- Joins the sheet hood of a spin coater to the parts it stands on. The M3 screws come from outside, where no hand can hold a nut behind them.
- Four per machine, 1,200 a year, all alike. The hood is 2 mm aluminium, and each tab is joined permanently to its inner face.
- Datum: the corner between that inner face and the surface that the screw passes through, at right angles to it. The screw's axis is 12 mm from the hood's face.
- Two at the front stand on the chassis. There the hood begins only 19.5 mm above the datum; below that a base plate stands 0.5 mm outside the line of the hood's inner face.
- Two at the rear lie against the rear panel, on side walls that start at the datum.
- Worst load: the 9 kg machine is lifted by its hood, with all its weight on two tabs: 9 x 9.81 / 2 = 44 N each.

A right-angled tab serves both places: its leg is welded to the hood and its foot takes the screw. It is 5052 aluminium of 2 mm, like the hood, so it can be spot-welded and coated with it. Laser cutting and one bend make it.

The leg is 42 mm long. At the front the first 19.5 mm bridge the gap below the hood, which leaves 22.5 mm for the welds. The leg stays flat and in line with the hood's inner face, so it clears the base plate.

The foot is 20 mm long, with a 4.2 mm hole for a clinch nut 12 mm from the heel. The nut keeps clear of the bend, which has an inner radius of 2 mm.

The width is 24 mm. Under 44 N at 11 mm from the middle of the leg, the section of 24 x 2 mm sees 44 x 11 / 16 = 30 MPa, far below the alloy's yield of about 190 MPa.

The model, in OpenSCAD:

```openscad
// Hood tab. Takes a clinch nut.

$fn = 96;

hood_t = 2; // aluminium sheet, as thick as the hood
// the hood's angle tabs
tab_w = 24;
tab_leg = 42;
tab_foot = 20;
tab_nut = 12;
clinch_hole = 4.2; // for an M3 clinch nut

eps = 0.01;

// A right-angled bend with its outer corner at the origin and an inner radius of one thickness.
module angle_section(foot, leg, t) {
    step = 360 / $fn;
    centre = [2 * t, 2 * t];
    polygon(concat(
        [[foot, 0], [foot, t]],
        [for (a = [270 : -step : 180]) centre + t * [cos(a), sin(a)]],
        [[t, leg], [0, leg]],
        [for (a = [180 : step : 270]) centre + 2 * t * [cos(a), sin(a)]]
    ));
}

difference() {
    rotate([90, 0, 0])
        linear_extrude(height = tab_w, center = true)
            angle_section(tab_foot, tab_leg, hood_t);
    translate([tab_nut, 0, -eps])
        cylinder(d = clinch_hole, h = hood_t + 2 * eps);
}
```
